- Joins two crossing levers of a small cutter, and guides the upper one from above so that their edges stay level.
- Datum: pivot axis, with z = 0 on top of the lower lever's cheek.
- Lower lever: 3.2 mm cheek with a 3.00 mm hole, chamfered 0.2 mm at the top. Underneath is a 90° countersink, 4.8 by 4.0 mm. This part must not turn in it.
- Upper lever: 1.8 mm neck with a 5.00 mm bore, chamfered 0.2 mm at the top. It swings 21° with at most 0.03 mm of play each way. Above the neck it has a round recess of 12.3 mm.
- Outside of the joint, to be met flush: 8.4 mm wide at z = 0, sides drafted 6°, top at z = 3.2, corners of 2 mm.
- Side load from the neck: 425 N.
- Washed, then sterilised at up to 180 °C. 50,000 a year.

Play is the hard requirement, so one ground length sets it. The journal stands on the cheek and is 1.83 mm long under the head, 0.03 mm more than the neck. However hard the tail is riveted, the neck stays free. The journal's diameter, 4.97 mm, gives the same play in the bore. It bears 425 / (5 × 1.6) = 53 MPa.

The head is 12 mm long, to guide the neck over as much length as the recess allows, and its sides follow the joint's draft and corners.

The tail is 3.01 mm, a press fit, and its end fills the oblong countersink, which stops rotation. Roots of 0.2 mm radius sit in the chamfers of the holes.

It is 420 stainless, cold headed from wire. Head and journal are hardened for wear and then ground, while the tail's end stays soft for spreading.

CAD program (FreeCAD, mm):

```python
"""Cheek rivet. Its head is the top cheek; the journal stands on the bottom cheek, and its length sets the neck's play."""

import math
import FreeCAD as App
import Part
from FreeCAD import Vector

DRAFT, CORNER_R, ROUNDNESS = 6, 2, 0.36  # narrow sections are rounded by this share of their width
PAST = 6  # how far a cut reaches to be clear of the head
JOINT_W, JOINT_T = 8.4, 6.4
RECESS_Z, PLAY = 1.8, 0.03  # the neck reaches from the lap at z = 0 to the recess; its running play
CHEEK_D = 12
BORE_D, TAIL_D, TIGHT, LEAD_IN = 5, 3, 0.01, 0.2  # the rivet's journal, and its tail with a press fit
SINK_D, SINK_RUN = 4, 0.8  # an oblong countersink keys the tail's spread end


def forged_bar(width, depth, reach):
    """A forged section: draft both ways from the parting, and round corners."""
    top = width / 2 - depth / 2 * math.tan(math.radians(DRAFT))
    points = [
        (-width / 2, 0), (-top, -depth / 2), (top, -depth / 2),
        (width / 2, 0), (top, depth / 2), (-top, depth / 2),
    ]
    section = Part.makePolygon([Vector(x, -reach, z) for x, z in points + points[:1]])
    bar = Part.Face(section).extrude(Vector(0, 2 * reach, 0))
    corners = [
        e for e in bar.Edges
        if abs(e.CenterOfMass.y) < 1e-6 and abs(e.CenterOfMass.z) > depth / 4
    ]
    return bar.makeFillet(min(CORNER_R, ROUNDNESS * width), corners)


def rivet_tail(diameter):
    """The tail, spread flush into the countersink of the bottom cheek."""
    bottom = -JOINT_T / 2
    height = 0.48 * SINK_D
    r1 = SINK_D / 2
    r2 = r1 - height  # 45 degree flanks
    end = Part.makeCone(r1, r2, height, Vector(0, SINK_RUN / 2, bottom), Vector(0, 0, 1), 180)
    other_end = end.rotated(Vector(0, 0, 0), Vector(0, 0, 1), 180)
    section = Part.makePolygon([
        Vector(x, -SINK_RUN / 2, z)
        for x, z in (
            (-r1, bottom), (r1, bottom), (r2, bottom + height), (-r2, bottom + height), (-r1, bottom),
        )
    ])
    middle = Part.Face(section).extrude(Vector(0, SINK_RUN, 0))
    spread = middle.multiFuse([end, other_end]).removeSplitter()
    shank = Part.makeCylinder(diameter / 2, JOINT_T / 2, Vector(0, 0, bottom))
    return shank.fuse(spread).removeSplitter()


neck_top = RECESS_Z + PLAY
journal_r = (BORE_D - PLAY) / 2
tail_r = (TAIL_D + TIGHT) / 2

cheek = Part.makeCylinder(CHEEK_D / 2, PAST, Vector(0, 0, neck_top))
journal = Part.makeCylinder(journal_r, neck_top)

result = (
    forged_bar(JOINT_W, JOINT_T, CHEEK_D)
    .common(cheek)
    .fuse(journal)
    .fuse(rivet_tail(2 * tail_r))
    .removeSplitter()
)

# the roots of the tail and of the journal
for r, z in ((tail_r, 0), (journal_r, neck_top)):
    root = [
        e for e in result.Edges
        if isinstance(e.Curve, Part.Circle)
        and abs(e.Curve.Radius - r) < 1e-4
        and abs(e.Curve.Center.z - z) < 1e-4
    ]
    result = result.makeFillet(LEAD_IN, root)

Part.show(result)
```
